When someone plugs the USB lead into our desk robot, the controller board is pushed forward with up to 35 N. A pad on the floor, made of three equal layers, has to stop it; you are designing the layer. The board's front edge is straight for 33 mm. Its underside is 2 mm above the floor and it is 1.6 mm thick. From that edge forward, the floor stays flat for 8.9 mm before it curves up into the front wall. The board must still lift out over the pad for repair. Three layers make the one pad needed this year.

The pad works in compression against the board's edge and in shear at the floor, both of which plain card does well. Each layer is a 30 x 8 mm rectangle of 1.5 mm card, cut flat.

Three layers stand 4.5 mm high. The board's edge lies between 2 and 3.6 mm, so it is covered with 0.9 mm to spare, yet the board needs to rise only 2.5 mm to clear the pad.

The 30 mm length stays within the 33 mm straight edge, and the 8 mm depth fits the flat floor. Each glued face is 240 mm², so 35 N gives 0.15 MPa of shear.

CAD program (CadQuery, mm):

```python
"""Controller stop."""

import cadquery as cq

CARD = 1.5
STOP = (30, 8)

result = cq.Workplane("XY").box(*STOP, CARD, centered=(True, True, False))
```
